At the rear of a small tracked robot, a free wheel returns each rubber track. It has no motor and must run without attention on dusty indoor floors.

Sizes in mm, from the track's middle plane, outward positive:
- The track's inside rests at radius 17.5, with 12 pitches round the wheel.
- It has two rows of lugs, half a pitch apart, on either side of a 2 wide central channel. They reach 5.8 each way and are 3.1 high, 4.5 wide at the foot and 1.8 at the tip.
- The wheel turns on a steel shoulder, 4.85 in diameter, from −9.5 to +3.7. A head 6 in diameter closes the outer end and a washer 7 in diameter the inner end.
- Side wall at −10.
- Speed up to 90 rpm. Radial load up to 18 N on the middle plane, when someone holds the track.
- Two wheels a year.

The load is small and slow, so the wheel can run directly on the steel shoulder. Over a hub 12.8 mm long, 18 N gives 18 / (4.85 × 12.8) = 0.3 MPa on average, which nylon carries dry.

The hub runs from −9.3 to +3.5, so the track's pull falls within its length and doesn't tip the wheel. It is 0.4 mm shorter than the shoulder, which leaves the wheel free between head and washer. The 5 mm bore gives 0.15 mm of play. It is reamed after printing, because a sintered surface is too rough for a running fit. With a 9 mm outside diameter the hub has 2 mm walls.

PA12 powder printing makes both rows of 12 staggered teeth without supports or tooling. Between the rows, a 1.2 mm disc guides the track by its channel. The teeth have rounded shoulders.

The model, in CadQuery:

```python
"""Idler sprocket."""

import cadquery as cq

TRACK_Y = 50.2
MESH_ANGLE = 22  # of the outer row's lugs, past the bottom of a sprocket
SPROCKET_R = 17.5
SPROCKET_TEETH = 12
TOOTH_W = 3.8
TOOTH_OUT, TOOTH_IN, TOOTH_ROUND = 4.6, -3.6, 2
PRONG_R, PRONG_BORE_R, PRONG_END = 15.3, 12.5, -6.5
DISC_T = 1.2
RIM_R, DISH_R, RIM_FACE, RIM_BACK = 13.6, 11.5, 6.5, -2
WEB_OUT, WEB_IN = 3.5, 1.5
DISH_BLEND = 1.5
RIM_ROUND = 0.5
IDLER_HUB_D, IDLER_BORE = 9, 5
END_PLAY = 0.4
LEAD_IN, EDGE_BREAK = 0.3, 0.15
HORN_FACE = 13.1
LAMINATE = 1.6
WALL_Y = TRACK_Y + WEB_IN - HORN_FACE  # inner face of a side wall
WASHER_T = 0.5
BOLT_SEAT_Y = TRACK_Y + WEB_OUT + END_PLAY / 2
SHOULDER_L = BOLT_SEAT_Y - (WALL_Y + LAMINATE + WASHER_T)


def sprocket_body():
    """Dished web, rim, guide disc and two staggered rows of round-shouldered teeth."""
    root, disc = DISH_R + 0.5, DISC_T / 2
    outer = [(root, 0), (SPROCKET_R, 0), (SPROCKET_R, TOOTH_OUT), (root, TOOTH_OUT)]
    inner = [(root, 0), (root, RIM_BACK), (PRONG_BORE_R, PRONG_END), (PRONG_R, PRONG_END), (PRONG_R, TOOTH_IN), (SPROCKET_R, TOOTH_IN), (SPROCKET_R, 0)]
    web = [(0, WEB_IN), (DISH_R, WEB_IN), (DISH_R, RIM_BACK), (RIM_R, RIM_BACK), (RIM_R, -disc), (SPROCKET_R, -disc), (SPROCKET_R, disc), (RIM_R, disc),
           (RIM_R, RIM_FACE), (DISH_R, RIM_FACE), (DISH_R - LEAD_IN, WEB_OUT), (0, WEB_OUT)]
    section = (
        cq.Sketch()
        .polygon(web + web[:1])
        .vertices(">Y")
        .fillet(RIM_ROUND)
        .reset()
        .vertices(cq.selectors.NearestToPointSelector((DISH_R - LEAD_IN, WEB_OUT, 0)))
        .fillet(DISH_BLEND)
        .reset()
    )
    body = cq.Workplane("XZ").placeSketch(section).revolve(360, (0, 0, 0), (0, 1, 0))
    for profile, shoulder, stagger in ((outer, TOOTH_OUT, 0.5), (inner, TOOTH_IN, 0)):
        tooth = (
            cq.Sketch()
            .polygon(profile + profile[:1])
            .vertices(cq.selectors.NearestToPointSelector((SPROCKET_R, shoulder, 0)))
            .fillet(TOOTH_ROUND)
            .reset()
        )
        ring = cq.Workplane("XZ").placeSketch(tooth).revolve(360, (0, 0, 0), (0, 1, 0))
        teeth = (
            cq.Workplane("XY", origin=(0, 0, PRONG_END))
            .polarArray(RIM_R + 1, MESH_ANGLE - 90 + stagger * 360 / SPROCKET_TEETH, 360, SPROCKET_TEETH)
            .rect(2 * (SPROCKET_R - RIM_R), TOOTH_W)
            .extrude(RIM_FACE - PRONG_END)
        )
        body = body.union(ring.intersect(teeth))
    return body


IDLER_HUB_END = WEB_OUT + END_PLAY - SHOULDER_L

body, r = sprocket_body(), IDLER_BORE / 2

# Long hub toward the hull
hub = cq.Workplane("XY", origin=(0, 0, IDLER_HUB_END)).circle(IDLER_HUB_D / 2).extrude(WEB_IN - IDLER_HUB_END)
bore = (
    cq.Workplane("XZ")
    .polyline([(0, IDLER_HUB_END), (r + LEAD_IN, IDLER_HUB_END), (r, IDLER_HUB_END + LEAD_IN), (r, WEB_OUT - EDGE_BREAK), (r + EDGE_BREAK, WEB_OUT), (0, WEB_OUT)])
    .close()
    .revolve(360, (0, 0, 0), (0, 1, 0))
)

result = body.union(hub).cut(bore)
```
